A bolt cutter's left handle needs a member between its forged head and its grip. The head offers a round-ended shank, 19 mm wide, 12 mm thick and 41 mm long, with a 2.5 mm radius at its root and two shallow hollows in its rear face, 13 and 27 mm from the mouth. Taking the mouth as datum, the grip's axis crosses the shank's axis 137.5 mm away and turns 8 degrees toward the other handle. The member ends 137 mm past that crossing. The grip covers the last 118 mm and fits a 19 mm round. A hand pushes across it in the plane of the bend with 640 N, possibly right at the end, and nothing may bend permanently or work loose. The whole tool must stay light, as it is carried all day. Quantity: 50,000 a year.

Bending governs, and mass matters, so this is a tube: S355, drawn and normalised, 19 mm in diameter with a 2.5 mm wall. The round section starts 62 mm from the mouth. With the hand at the very end it sees 640 × 211 / 475 = 284 MPa, below the yield of 355.

One gentle bend of 300 mm radius gives the 8 degrees, with 116 mm of straight tube after it for the grip.

The head end is opened out, slid over the shank and closed on it in a die, which takes up the forging's tolerance. That stretches the wall by about 13 %, thinning it to 2.2 mm, so the steel has to be ductile. The oval runs for 36 mm and blends to round over the next 26. Two dimples, 1.5 mm deep, sink into the shank's hollows and keep the tube from pulling off. The bore is flared at the mouth to clear the shank's root.

The model, in CadQuery:

```python
"""Left tube."""

import math

import cadquery as cq

TUBE_D = 19
TUBE_UPPER, BEND, BEND_R, TUBE_LOWER = 116.5, 8, 300, 116
OVAL_L, OVAL_BLEND = 36, 26
TUBE_WALL, OVAL_WALL = 2.5, 2.2  # the wall thins where it is opened out
SHANK_W = 19
SHANK_T = 12
MOUTH_FLARE, MOUTH_L = 1, 2  # the mouth clears the shank's root
DIMPLE_YS, DIMPLE_R, DIMPLE_DEPTH = (-13, -27), 4, 1.5
DIMPLE_Z = SHANK_T / 2 + OVAL_WALL + DIMPLE_R - DIMPLE_DEPTH


def round_tube(start=0):
    bend = math.radians(BEND)
    path = (
        cq.Workplane("XY")
        .moveTo(0, -start)
        .lineTo(0, -TUBE_UPPER)
        .tangentArcPoint((BEND_R * (math.cos(bend) - 1), -BEND_R * math.sin(bend)))
        .polarLine(TUBE_LOWER, -90 - BEND)
    )
    return (
        cq.Workplane("XZ", origin=(0, -start, 0))
        .circle(TUBE_D / 2)
        .circle(TUBE_D / 2 - TUBE_WALL)
        .sweep(path)
    )


def oval(plane, width, height):
    x, r = (width - height) / 2, height / 2
    return (
        plane.moveTo(-x, -r)
        .lineTo(x, -r)
        .threePointArc((x + r, 0), (x, r))
        .lineTo(-x, r)
        .threePointArc((-x - r, 0), (-x, -r))
        .close()
    )


def oval_end(wall, end_wall, rear):
    """The tube's crimped end, so much outside its bore; the dimples are on the side rear."""
    width, height = SHANK_W + 2 * end_wall, SHANK_T + 2 * end_wall
    end = oval(cq.Workplane("XZ"), width, height)
    end = oval(end.workplane(offset=OVAL_L), width, height)
    end = (
        end.workplane(offset=OVAL_BLEND)
        .circle(TUBE_D / 2 - TUBE_WALL + wall)
        .loft(ruled=True)
    )
    dimples = (
        cq.Workplane("XZ")
        .pushPoints([(0, rear * DIMPLE_Z, -y) for y in DIMPLE_YS])
        .sphere(DIMPLE_R + OVAL_WALL - end_wall)
    )
    return end.cut(dimples)


rear = 1

mouth = (
    cq.Workplane("XZ")
    .slot2D(SHANK_W + 2 * MOUTH_FLARE, SHANK_T + 2 * MOUTH_FLARE)
    .extrude(MOUTH_L, taper=math.degrees(math.atan2(MOUTH_FLARE, MOUTH_L)))
)

result = (
    round_tube(OVAL_L + OVAL_BLEND)
    .union(oval_end(TUBE_WALL, OVAL_WALL, rear))
    .cut(oval_end(0, 0, rear))
    .cut(mouth)
)
```
